- Job: hold small solenoid air valves down in their cradle inside a table-top unit. Four to a unit, 80,000 a year.
- Datum: under the middle of the load, z up, y across it. Millimetres.
- Load: a block 13 wide and 30 high, either two valves stacked (about 32 g) or half of a 75 g valve bank.
- A foam pad 14 x 10 x 3 goes on top of the load and should be squeezed to 2.
- The housing offers one boss, top at z 4, centred at y -13, for a 2.9 tapping screw.
- On the +y side, 5 mm tubes leave the bank at z 7.5, side by side; keep that side free below z 15.
- A circuit board passes over at z 36.
- Indoors; the coils get warm.

With a boss on one side and tubes on the other, the clamp becomes a hook: a foot under the screw, a wall up the free side, a roof, and a short lip over the far edge. The lip ends at z 24, well above the tubes.

The roof's underside is at z 32, so the 3 mm pad is squeezed to 2 mm over a 30 mm load. The roof is 2 mm thick and ends at z 34, under the board. A single screw would let the clamp turn, but near the roof both sides lie 0.2 mm from the valves and stop it. The tall wall leans out to 0.7 mm at the foot, which is draft and also a lead-in when the clamp is lowered.

I mould it in ABS. It draws upward with the parting along its underside and needs no slide. It is 16 mm long at the foot and 15 mm at the roof, enough to cover the 14 mm pad. The screw hole is 3.2 mm.

CAD program (CadQuery, mm):

```python
"""Valve clamp. Holds down two valves, one on the other, or the valve bank; the origin is under the middle of what it holds."""

import math
import cadquery as cq

DRAFT = 1
PLAY = 0.2
CRADLE_Z = 9.5
CLAMP_Z = 13.5
CLAMP_T = 2
CLAMP_W = 16
VALVE_W = 13
VALVE_H = 15
CLAMP_SCREW_Y = -13
PAD_GAP = 2


def post(x, y, z0, z1, d, draft=DRAFT):
    """A round pin that is d across at z1 and grows toward z0."""
    height = abs(z1 - z0)
    return cq.Solid.makeCone(
        d / 2 + height * math.tan(math.radians(draft)), d / 2, height, cq.Vector(x, y, z0), cq.Vector(0, 0, z1 - z0)
    )


def drafted_edges(half, z0, z1):
    lean = (z1 - z0) * math.tan(math.radians(DRAFT))
    return cq.Workplane("XZ").polyline([(-half, z0), (half, z0), (half - lean, z1), (lean - half, z1)]).close()


VALVE_SIDE, VALVE_TOP, VALVE_FOOT = VALVE_W / 2 + PLAY, 2 * VALVE_H + PAD_GAP, CLAMP_Z - CRADLE_Z
# (y, z) or (y, z, corner radius)
VALVE_CLAMP_INSIDE = [(-VALVE_SIDE - 0.5, VALVE_FOOT, 1.5), (-VALVE_SIDE, VALVE_TOP), (VALVE_SIDE, VALVE_TOP), (VALVE_SIDE + 0.1, VALVE_TOP - 8)]

top, side, foot = VALVE_TOP, VALVE_SIDE, VALVE_FOOT
outside = [(side + 1.6, top - 8), (side + 1.5, top + CLAMP_T, 1.5), (-side - CLAMP_T, top + CLAMP_T, 2), (-side - CLAMP_T - 0.5, foot + CLAMP_T, 0.6),
           (CLAMP_SCREW_Y - 4, foot + CLAMP_T), (CLAMP_SCREW_Y - 4.1, foot)]
points = VALVE_CLAMP_INSIDE + outside

part = cq.Workplane("YZ").polyline([p[:2] for p in points]).close().extrude(CLAMP_W / 2, both=True)
for y, z, radius in (p for p in points if len(p) == 3):
    part = part.edges(cq.selectors.NearestToPointSelector((0, y, z))).fillet(radius)

part = part.intersect(drafted_edges(CLAMP_W / 2, foot, top + CLAMP_T).extrude(20, both=True))
part = part.cut(cq.Workplane(obj=post(0, CLAMP_SCREW_Y, foot + CLAMP_T, foot, 3.2)))

result = part
```
